This piece is the top platform of a six-rotor drone. It carries a GPS and a receiver above the wiring.

Datum: the drone's vertical centre line.
- Stands on six 5 mm posts at 52 mm radius, at 30° and every 60° on, each tapped M2.5.
- A marker cap sits at the centre: a 21 mm disc on top, with a 7.9 mm spigot 1.5 mm long.
- The hub's top plate must lift off over it through a round opening of 125 mm.
- Load: 100 g, at up to 3 g in a landing. Devices are tied on with cable ties up to 3.6 mm wide.
- Must not conduct; wiring below should stay visible and reachable.
- Used outdoors. 300 a year.

Bare boards may touch it, so it is phenolic laminate, routed from 1.5 mm sheet, which also suits the spigot's length. A full disc would hide the wiring. Three crossed bars, 18 mm wide and 124 mm long, reach all six posts and pass the 125 mm opening.

At 3 g the load is 3 N, or 1 N a bar. Over 104 mm between posts, with 14 mm of width left beside a slot, that bends a bar about 0.7 mm. The slots are 4 mm wide for the ties and run from 17 to 45 mm radius, clear of the cap and of the 2.7 mm post holes. The bars meet in 7 mm radii, which the router follows easily and which keep the inner corners from splitting. The centre hole is 8 mm for the spigot.

The part in CadQuery (millimetres):

```python
"""Deck."""

from math import hypot
import cadquery as cq

ARMS = 6
FIRST_ARM = 30
SHEET = 1.5
CLEAR = {2: 2.2, 2.5: 2.7, 3: 3.2}
SCREW = 2.5
SPOKE_W, SPOKE_R, SPOKE_BLEND_R = 18, 62, 7
SPOKE_SLOT_W, SPOKE_SLOT_FROM, SPOKE_SLOT_TO = 4, 19, 43
DECK_POST_R = 52
CAP_HOLE_D = 8
ARM_ANGLES = [FIRST_ARM + k * 360 / ARMS for k in range(ARMS)]

star = cq.Workplane("XY")
for angle in ARM_ANGLES[:ARMS // 2]:
    star = star.union(cq.Workplane("XY").slot2D(2 * SPOKE_R, SPOKE_W, angle).extrude(SHEET))

star = (
    star.edges("|Z")
    .filter(lambda e: hypot(e.Center().x, e.Center().y) < 2 * SPOKE_W)
    .fillet(SPOKE_BLEND_R)
)

deck = (
    star.faces(">Z").workplane(origin=(0, 0, SHEET))
    .hole(CAP_HOLE_D)
    .polarArray((SPOKE_SLOT_FROM + SPOKE_SLOT_TO) / 2, FIRST_ARM, 360, ARMS)
    .slot2D(SPOKE_SLOT_TO - SPOKE_SLOT_FROM + SPOKE_SLOT_W, SPOKE_SLOT_W)
    .cutThruAll()
    .polarArray(DECK_POST_R, FIRST_ARM, 360, ARMS)
    .hole(CLEAR[SCREW])
)

result = deck
```
